Please design the barrel of a disposable 12.5 mL dosing syringe; we need 1,000,000 a year. Heights are from the inside floor's edge.

A pipette handle grips its flange: 23.2 mm across, 4 mm thick, top at 65.8. A dry polyethylene piston travels 50 mm from the floor; each millimetre must deliver 250 µL within 0.5%. Its springy seal is 17.99 mm across when free, 0.7 up. Its face lands on a 15.1 mm ring and slopes 3° down toward the middle. Its nose tapers from 3.8 mm at the floor to 2.5 mm at 24.5 below.

The outlet must reach 35 mm into 8 mm mouths and throw a clean 3 mL/s stream for under 0.25 bar. Expect 1 bar inside, ethanol, and 4 to 40 °C. A 30 N pull must not free the piston. The user reads the fill every 2.5 mL.

250 µL a millimetre fixes the bore at 17.84 mm. It has no draft, because 0.1° would change the dose by 2% over the stroke. I injection mould the barrel in medical polypropylene, which stands ethanol and shows the liquid through a 0.9 mm wall. The tube is drafted outside only, and a stripper ring on the flange pushes the barrel off its core.

The floor falls at 4°, steeper than the piston's face, so the gap opens toward the nozzle. The passage tapers from 4.0 to 1.7 mm, 0.1 mm clear of the nose, and ends in a 0.8 mm outlet: 6 m/s at 0.19 bar. The nozzle is 43.5 mm long and 6.2 mm at its root.

A bead 0.11 mm high, from 56 mm up, retains the piston yet springs off the core. The 30 N is to be tested. A flared mouth lets the seal in. Five bars at 10 mm pitch, engraved by a slide and inked, mark the fill.

The part in FreeCAD (millimetres):

```python
"""Barrel."""

import math

import FreeCAD as App
import Part
from FreeCAD import Vector

CAPACITY = 12500
STROKE = 50
BORE = 2 * math.sqrt(CAPACITY / STROKE / math.pi)  # 250 microlitres a millimetre; it meters, so it has no draft
BARREL_D, BARREL_TOP, CORNER_R, BLEND_R = 19.6, 65.8, 1.0, 0.4
TUBE_DRAFT, RIM_DRAFT = 0.1, 0.5  # the tube is all but parallel, and leaves a polished cavity
FLOOR_SLOPE = 4  # a shallow cone that drains to the nozzle
FLOOR_T = 1.3  # bears a thumb on the seated piston
FLANGE_D, FLANGE_H = 23.2, 4.0  # sits in the handle's groove; no published standard
FLUTES, FLUTE_R, FLUTE_DEPTH = 96, 0.3, 0.05
NOZZLE_END, END_CONE, END_R = -45.2, 3.0, 0.15
ROOT_D, NOZZLE_D, END_D = 6.2, 3.1, 1.4
ROOT_BORE, NOZZLE_BORE, OUTLET = 4.0, 1.7, 0.8
FLOOR_R = 0.4  # inside corner
LEAD_IN, LEAD_IN_L = 0.6, 2.0  # takes the seal into the mouth
BEAD_Z, BEAD_H, BEAD_FACE, BEAD_RAMP = 56.0, 0.12, 0.3, 1.5  # retains the piston; low, so that the seal passes it unharmed
BARS, BAR_W, BAR_ARC, TOP_BAR_ARC = 5, 1.1, 16, 55
LINE_ARC, LINE_GAP, ENGRAVE = 3, 0.5, 0.1
FLANGE_Z = BARREL_TOP - FLANGE_H
FLANGE_FOOT_D = FLANGE_D - 2 * FLANGE_H * math.tan(math.radians(RIM_DRAFT))
ORIGIN, AXIS = Vector(0, 0, 0), Vector(0, 0, 1)


def turned(points, radii):
    """The solid of revolution through these (radius, height) points, with its corners rounded to the radii given by point."""
    vectors = [Vector(x, 0, z) for x, z in points]
    edges, last = [], vectors[0]
    for i in range(1, len(points)):
        start = end = vectors[i]
        r = radii.get(points[i])
        if r:
            back = (vectors[i - 1] - vectors[i]).normalize()
            ahead = (vectors[(i + 1) % len(points)] - vectors[i]).normalize()
            half = back.getAngle(ahead) / 2
            start = vectors[i] + back * (r / math.tan(half))
            end = vectors[i] + ahead * (r / math.tan(half))
            middle = vectors[i] + (back + ahead).normalize() * (r / math.sin(half) - r)
        edges.append(Part.LineSegment(last, start).toShape())
        if r:
            edges.append(Part.Arc(start, middle, end).toShape())
        last = end
    edges.append(Part.LineSegment(last, vectors[0]).toShape())
    return Part.Face(Part.Wire(edges)).revolve(ORIGIN, AXIS, 360)


def on_floor(d, below=0):
    """The (radius, height) point at diameter d on the floor's cone, or so far below it."""
    return d / 2, (d - BORE) / 2 * math.tan(math.radians(FLOOR_SLOPE)) - below


def tube_r(z):
    """The tube's outside radius at this height."""
    return BARREL_D / 2 + z * math.tan(math.radians(TUBE_DRAFT))


def barrel_inside():
    """Outlet, nozzle passage, bore, retaining bead and lead-in."""
    r = BORE / 2
    bead = (r - BEAD_H, BEAD_Z + BEAD_FACE)
    return turned(
        [(0, NOZZLE_END), (OUTLET / 2, NOZZLE_END), (NOZZLE_BORE / 2, NOZZLE_END + END_CONE), on_floor(ROOT_BORE), on_floor(BORE),
         (r, BEAD_Z), bead, (r, BEAD_Z + BEAD_FACE + BEAD_RAMP),
         (r, BARREL_TOP - LEAD_IN_L), (r + LEAD_IN, BARREL_TOP), (0, BARREL_TOP)],
        {on_floor(BORE): FLOOR_R, bead: FLOOR_R, on_floor(ROOT_BORE): CORNER_R})


root, corner, pitch = on_floor(ROOT_D, FLOOR_T), on_floor(BARREL_D, FLOOR_T), STROKE / BARS
flange = [(tube_r(FLANGE_Z), FLANGE_Z), (FLANGE_FOOT_D / 2, FLANGE_Z), (FLANGE_D / 2, BARREL_TOP)]

# Nozzle, tube and flange
radii = {(END_D / 2, NOZZLE_END): END_R, corner: CORNER_R, root: BLEND_R}
radii.update({point: BLEND_R for point in flange})
barrel = turned(
    [(0, NOZZLE_END), (END_D / 2, NOZZLE_END), (NOZZLE_D / 2, NOZZLE_END + END_CONE), root, corner, *flange, (0, BARREL_TOP)],
    radii)
barrel.rotate(ORIGIN, AXIS, 180 / FLUTES)  # puts the seam in a flute
barrel = barrel.cut(barrel_inside())

# Fine flutes on the flange's rim
tilt = math.radians(RIM_DRAFT)
flute = Part.makeCylinder(FLUTE_R, FLANGE_H, Vector(FLANGE_FOOT_D / 2 + FLUTE_R - FLUTE_DEPTH, 0, FLANGE_Z),
                          Vector(math.sin(tilt), 0, math.cos(tilt)))
barrel = barrel.cut([flute.rotated(ORIGIN, AXIS, (i + 0.5) * 360 / FLUTES) for i in range(FLUTES)])

# Graduation: a bar every 2.5 mL, each with a line that leads up to it
for bar in range(1, BARS + 1):
    x, top = tube_r(bar * pitch), bar * pitch + BAR_W / 2
    for length, arc in (BAR_W, TOP_BAR_ARC if bar == BARS else BAR_ARC), (pitch - LINE_GAP, LINE_ARC):
        groove = Part.Face(Part.makePolygon([
            Vector(x - ENGRAVE, 0, top - length), Vector(x + ENGRAVE, 0, top - length),
            Vector(x + ENGRAVE, 0, top), Vector(x - ENGRAVE, 0, top), Vector(x - ENGRAVE, 0, top - length)]))
        groove.rotate(Vector(x, 0, top), Vector(0, 1, 0), TUBE_DRAFT)
        barrel = barrel.cut(groove.revolve(ORIGIN, AXIS, arc))

result = barrel
Part.show(result)
```
